- Closes the front of a 20 mm square stepper motor, carries its front bearing and forms its mounting face. 1,500 a year.
- Datum: front face of the stator, measured outward.
- Stator: bore 11.3 mm. The rotor begins 1.5 mm inside it, with an air gap of only 0.05 mm.
- Coil ends: up to 2.2 mm high, inside their insulator, a sharp-cornered octagon 17.34 mm across flats and 2 mm high, open in the middle to 12.3 mm.
- Bearing: 10 mm outside, 3 mm wide, from 0 to 3 mm; it must be able to shift 0.4 mm either way.
- A ring nut, M11 × 0.5 and 3.9 mm long, bears on the bearing from outside with a plain nose, 9.85 mm across and 1.4 mm of that length.
- Tie screws: four M2 on a 16 mm square, reaching 2.3 mm in from the stator side. Four more M2 on the same axes reach 2.1 mm in from the front.
- Machine side: a 15 mm recess, 1.9 mm deep, centres the motor.
- Thrust toward the front: 43 N running, 140 N at rest.
- No side actions in the tool.

The eight-sided room for the coils is awkward to mill but comes free in a casting, so this is A380, die-cast and then bored. All cast forms open toward one side or the other, with 1° of draft outside and 4° in the pocket.

The air gap decides the rest. A spigot of 11.28 mm, 1 mm long, centres the cover in the stator's bore itself, and the 10 mm bearing seat is bored inside it from the same side. The spigot ends 0.5 mm short of the rotor. The seat has no shoulder in front, so the ring nut can push the bearing and set the end play.

Bearing and nut take 6.9 mm in line. A 5.5 mm body and a 1.5 mm pilot just cover them. The pilot is 14.96 mm for the 15 mm recess. The pocket is 2.6 mm deep over coils of 2.2 mm. Its rounded corners set its width. At 17.8 mm across flats they lie 9.370 mm from the axis, 2 mm deep, and the insulator's corners reach 9.384 mm, so they foul by about 0.015 mm. The pocket is therefore 18 mm across flats, which leaves 0.09 mm there and a 1 mm wall outside. Each corner has one M2 thread right through, which takes a tie screw from behind and a mounting screw from the front.

The part in CadQuery (millimetres):

```python
"""Front cover."""

from math import cos, radians, tan
import cadquery as cq

LEAD_IN = 0.3
REAR_TAP_D = 2
FRAME, FRAME_R, TIE_PITCH, PILOT_D, PILOT_L = 20, 2, 16, 15, 1.5
FRONT_L = 5.5
COVER_DRAFT, POCKET_DRAFT, POCKET_FILLET = 1, 4, 0.5
POCKET_AF = 18  # the rounded corners clear the insulator's sharp ones by 0.09
POCKET_CORNER = 1.5
FRONT_POCKET = 2.6
BOSS_D, BOSS_Z, SPIGOT_D, SPIGOT_L, SPIGOT_EDGE = 11.7, 0.2, 11.28, 1, 0.2  # the spigot clears the rotor wherever the ring nut stands
BEARING_D = 10
BEARING_W = 3
NUT_TAP_D, NUT_TAP_PITCH, NUT_TAP_THREAD, NUT_TAP_DRILL = 11, 0.5, 3.5, 4.3
POLES = 8


def turned(profile):
    """Revolves a half section of (radius, z) about Z."""
    return cq.Workplane("XZ").polyline(profile).close().revolve(360, (0, 0), (0, 1))


def seat(d, depth, mouth, z, way):
    """A flat-bottomed hole with a 45 degree lead-in, sunk from z along way (1 up, -1 down)."""
    lead = (mouth - d) / 2
    return turned([(0, z), (mouth / 2, z), (d / 2, z + way * lead), (d / 2, z + way * depth), (0, z + way * depth)])


def cover_shell(length, pocket):
    """The cast body with its pocket and bearing boss. Z runs outward from the face on the stator."""
    frame = cq.Sketch().rect(FRAME, FRAME).vertices().fillet(FRAME_R).reset()
    shell = cq.Workplane("XY").placeSketch(frame).extrude(length, taper=COVER_DRAFT)
    # room for the ends of the coils, round the bearing boss
    mouth = (
        cq.Sketch()
        .regularPolygon(POCKET_AF / 2 / cos(radians(180 / POLES)), POLES, 180 / POLES)
        .vertices()
        .fillet(POCKET_CORNER)
        .reset()
    )
    shell = shell.cut(cq.Workplane("XY").placeSketch(mouth).extrude(pocket, taper=POCKET_DRAFT))
    boss_top = BOSS_D / 2 + pocket * tan(radians(POCKET_DRAFT))
    shell = shell.union(turned([(0, BOSS_Z), (BOSS_D / 2, BOSS_Z), (boss_top, BOSS_Z + pocket), (0, BOSS_Z + pocket)]))
    floor = cq.selectors.BoxSelector((-FRAME, -FRAME, pocket - 0.01), (FRAME, FRAME, pocket + 0.01))
    return shell.edges(floor).fillet(POCKET_FILLET)


PILOT_PLAY = 0.04

pilot = (
    cq.Workplane("XY", origin=(0, 0, FRONT_L))
    .circle((PILOT_D - PILOT_PLAY) / 2)
    .extrude(PILOT_L)
    .edges(">Z")
    .chamfer(LEAD_IN)
)
cover = cover_shell(FRONT_L, FRONT_POCKET).union(pilot)

# the spigot that centres the cover in the stator's bore, and the bearing seat inside it
cover = cover.union(
    turned([(0, -SPIGOT_L), (SPIGOT_D / 2 - SPIGOT_EDGE, -SPIGOT_L), (SPIGOT_D / 2, SPIGOT_EDGE - SPIGOT_L), (SPIGOT_D / 2, BOSS_Z), (0, BOSS_Z)])
)
cover = cover.cut(seat(BEARING_D, SPIGOT_L + BEARING_W, BEARING_D + 2 * SPIGOT_EDGE, -SPIGOT_L, 1))

# the thread for the ring nut
top = FRONT_L + PILOT_L
cover = cover.cut(seat(NUT_TAP_D, NUT_TAP_THREAD, NUT_TAP_D + 0.2, top, -1))
cover = cover.cut(
    cq.Workplane("XY", origin=(0, 0, top)).circle((NUT_TAP_D - NUT_TAP_PITCH) / 2).extrude(-NUT_TAP_DRILL)
)

# the tie screws take these threads from behind, the mounting screws from the front
cover = cover.cut(
    cq.Workplane("XY").rarray(TIE_PITCH, TIE_PITCH, 2, 2).circle(REAR_TAP_D / 2).extrude(FRONT_L)
)

result = cover
```
